Where a drone's front hatch meets the deck behind it, 1,005 mm from the nose, a frame must hold the fuselage's section of 404 mm by z 353 to z 705, measured from the ground and outside the 1 mm skin. A fuel tank of 330 × 146 mm with 40 mm corners, centred at z 492, passes through without touching, though it may swell by 3 mm a side. Its 4 mm floor, 250 mm wide, has its underside at z 415. Below run two 4 mm keels at x ±42 and a cable duct of 60 × 22 mm centred at z 394. Rails 6 mm thick follow the flanks, with tops at z 568. Two M4 screws near x ±158, z 621 draw the deck against the frame from the front. Spilt petrol must be able to run along the belly, where a 24 mm seam tape lies. The frame keeps its shape at 3.8 g. Forty are needed yearly.

The tank leaves only a ring, so I make the frame as a closed hoop of 6 mm birch plywood, laser-cut and varnished. The hoop is about 29 mm deep over the top, where the deck's screws pass through 4.5 mm holes. Round the tank the opening keeps 4 mm of room, which leaves about 16 mm of wood at the tank's lower corners. The hoop is narrowest beside the rails, whose slots leave about 8 mm; the rails are glued into them.

The opening's lower edge is at z 414, 1 mm under the tank's floor. Everything below that stays solid down to the belly, which makes up for the duct's hole and the keel slots. The duct's hole is 0.1 mm larger all round. The keel slots are 4.3 mm wide and go half-way up, so frame and keels lock into each other. At the belly a 26 mm notch clears the tape, and a rounded cut in its middle lets petrol through.

Petrol that falls outside the keels can't reach that cut past a keel with an unbroken lower edge. Such keels and the frame dam it, and ahead of the frame about 0.6 litres can stand on each side. Holes in the frame outside the keels would only let it through to the next dammed space. So I ask the keels' designer for two half-round cuts of 6 mm radius in each keel's lower edge, one 30 mm ahead of the frame and one 30 mm behind it. Through them this petrol runs to the middle, where the frame's own cut lets it pass. The frame needs no other shape for this. But the keels don't have these cuts yet, and need them before frame and keels are made; without them petrol can run along the belly only between the keels.

The model, in CadQuery:

```python
"""Hatch frame, drawn flat: y is the drone's height z above the ground; z = 0 is the middle of the sheet, and z points to the nose."""

import math
import cadquery as cq

SHELL = 1  # wall of fuselage, hatches and fins
BOND = 0.08  # glue line between a skin and what it is bonded to
DRAFT = 1.5
TAPE_T = 0.3
TAPE_W = 24
HULL = [(0, 0, 484, 484, 2.1), (20, 46, 440, 520, 2.2), (70, 88, 405, 552, 2.3), (160, 131, 381, 588, 2.4), (300, 169, 364, 631, 2.5),
        (500, 194, 355, 676, 2.5), (800, 202, 352, 705, 2.5), (1100, 202, 353, 704, 2.5), (1400, 195, 356, 687, 2.5), (1700, 176, 362, 660, 2.5),
        (2000, 149, 372, 632, 2.5), (2300, 122, 383, 607, 2.5), (2580, 100, 392, 590, 2.5)]
SILL_Z = 568  # hatches and decks part from the sides here


def sin(degrees):
    return math.sin(math.radians(degrees))


def cos(degrees):
    return math.cos(math.radians(degrees))


def tan(degrees):
    return math.tan(math.radians(degrees))


def between(rows, x, scale=float):
    """The row at x, on curves that pass through the given rows and never overshoot them."""
    knots = [scale(r[0]) for r in rows]
    k = min(max(sum(knot <= scale(x) for knot in knots) - 1, 0), len(rows) - 2)
    step = knots[k + 1] - knots[k]
    t = (scale(x) - knots[k]) / step

    def slope(j, i):
        sides = [(knots[n + 1] - knots[n], (rows[n + 1][i] - rows[n][i]) / (knots[n + 1] - knots[n])) for n in (j - 1, j) if 0 <= n < len(rows) - 1]
        (g, p), (h, q) = sides[0], sides[-1]
        return 3 * (g + h) / ((2 * h + g) / p + (h + 2 * g) / q) if p * q > 0 else 0

    return [(1 + 2 * t) * (1 - t) ** 2 * rows[k][i] + t * t * (3 - 2 * t) * rows[k + 1][i] + step * t * (1 - t) * ((1 - t) * slope(k, i) - t * slope(k + 1, i))
            for i in range(1, len(rows[0]))]


def hull_point(rows, y, angle, depth=0.0):
    """A point of the fuselage or a boom at y, from the belly (-90) over the left flank to the spine (90), and depth under the skin."""
    def outside(y, angle):
        half, low, high, n = between(rows, y, lambda v: math.sqrt(max(v - rows[0][0], 0)))
        c, s = cos(angle), sin(angle)
        r = (abs(c) ** n + abs(s) ** n) ** (-1 / n)
        return cq.Vector(half * r * c, y, (low + high) / 2 + ((high - low) / 2 - half * r * abs(c) * tan(DRAFT)) * r * s)

    point = outside(y, angle)
    if not depth:
        return point
    round_it = outside(y, angle + 0.1) - outside(y, angle - 0.1)
    out = cq.Vector(round_it.z, 0, -round_it.x).normalized()
    return point - out * (depth * math.hypot(1, (outside(y + 0.05, angle) - point).dot(out) / 0.05))


def run_out(height, inside, outside):
    """Where a height falls to nothing, between two places."""
    for _ in range(22):
        middle = (inside + outside) / 2
        inside, outside = (middle, outside) if height(middle) > 0 else (inside, middle)
    return inside


CLEAR = {3: 3.4, 4: 4.5, 5: 5.5, 6: 6.6}  # clearance holes for metric screws, ISO 273
PLY_T, HEAVY_PLY_T, PLAY = 4, 6, 0.1  # and the play between edges
SLOT_PLAY = 0.3  # a slot is so much wider than the sheet that it takes; plywood is bought sanded to 0.1, and its glue faces stay bare
FLOOR_Z = 415
DECK_Z = FLOOR_Z + PLY_T
KEEL_X, KEEL_T, FRAME_WEB = 42, PLY_T, 30
RAIL_W = 20
FRAME_Y, FRAME_T, SOLE = 1002, 6, FLOOR_Z - 1
FRAME_ENDS = (FRAME_Y, FRAME_Y + FRAME_T)
DECK_SCREW_ANGLE = 35
DECK_SCREW_DEPTH = 22
DRAIN_D = 6
DUCT_Z, DUCT = 394, (60, 22)  # the way of the cables between the keels
CONDUIT_CORNER = 2
TANK = (330, 570, 146)
TANK_CORNER = 40
TANK_ROOM = 4  # round the tank, for its moulding tolerance and swelling


def inside_x(y, z, depth=SHELL + 1.5 * BOND):
    """The half width at y, z, so deep under the fuselage's skin."""
    return hull_point(HULL, y, run_out(lambda a: z - hull_point(HULL, y, a, depth).z, -90, 90), depth).x - 0.1


def inside_z(x, y, up, depth=SHELL + 1.5 * BOND):
    return hull_point(HULL, y, up * run_out(lambda a: hull_point(HULL, y, up * a, depth).x - x, 0, 90), depth).z


def hull_section(height, depth=SHELL + 1.5 * BOND):
    """What fits in the fuselage over the frame's thickness, as a plate of the given height."""
    middle = (0, sum(between(HULL, FRAME_Y)[1:3]) / 2)
    points = []
    for angle in range(-90, 91, 6):
        places = [hull_point(HULL, at, angle, depth) for at in FRAME_ENDS]
        points.append(min(((p.x - 0.1, p.z) for p in places), key=lambda p: math.dist(p, middle)))
    points[0], points[-1] = (0, points[0][1]), (0, points[-1][1])
    return cq.Workplane("XY").spline(points).close().extrude(height / 2, both=True).mirror("YZ", union=True)


def rounded_block(width, height, corner, z):
    return cq.Workplane("XY", origin=(0, z, 0)).box(width, height, 2 * FRAME_T).edges("|Z").fillet(corner)


def lap_z():
    """Where a frame and the keels are halved into each other."""
    return round((inside_z(KEEL_X, FRAME_Y, -1) + FLOOR_Z) / 2)


def rail_edge():
    """The inner edge of the sill rail where it passes a frame."""
    return min(inside_x(at, SILL_Z) for at in FRAME_ENDS) - RAIL_W


def deck_screws():
    """x and z of the screws that pass a frame into the middle deck."""
    at = hull_point(HULL, FRAME_Y, DECK_SCREW_ANGLE, DECK_SCREW_DEPTH)
    return [(k * round(at.x), round(at.z)) for k in (1, -1)]


def make_hatch_frame():
    above_sole = cq.Workplane("XY", origin=(0, SOLE + 250, 0)).box(600, 500, 4 * FRAME_T)
    opening = hull_section(2 * FRAME_T, FRAME_WEB).intersect(above_sole)
    # the tank and its floor pass through
    tank = rounded_block(TANK[0] + 2 * TANK_ROOM, TANK[2] + 2 * TANK_ROOM, TANK_CORNER + TANK_ROOM, DECK_Z + TANK[2] / 2)
    conduit = rounded_block(DUCT[0] + 2 * PLAY, DUCT[1] + 2 * PLAY, CONDUIT_CORNER, DUCT_Z)
    piece = hull_section(FRAME_T).cut(opening).cut(tank).cut(conduit)

    # slots for the keels and the sill rails
    lap = lap_z()
    piece = (
        piece.pushPoints([(k * KEEL_X, (300 + lap) / 2) for k in (1, -1)])
        .rect(KEEL_T + SLOT_PLAY, lap - 300)
        .extrude(FRAME_T, both=True, combine="cut")
    )
    inner = rail_edge() - PLAY
    piece = (
        piece.pushPoints([(k * (inner + 300) / 2, SILL_Z - HEAVY_PLY_T / 2) for k in (1, -1)])
        .rect(300 - inner, HEAVY_PLY_T + SLOT_PLAY)
        .extrude(FRAME_T, both=True, combine="cut")
    )

    piece = piece.pushPoints(deck_screws()).circle(CLEAR[4] / 2).extrude(FRAME_T, both=True, combine="cut")

    # room for the belly's tape
    tape_top = max(inside_z(TAPE_W / 2, at, -1) for at in FRAME_ENDS) + TAPE_T + PLAY
    piece = (
        piece.pushPoints([(0, (300 + tape_top) / 2)])
        .rect(TAPE_W + 2, tape_top - 300)
        .extrude(FRAME_T, both=True, combine="cut")
    )

    # lets the bilge run to the drains
    return piece.pushPoints([(0, inside_z(0, FRAME_Y, -1))]).circle(DRAIN_D).extrude(FRAME_T, both=True, combine="cut")


result = make_hatch_frame()
```
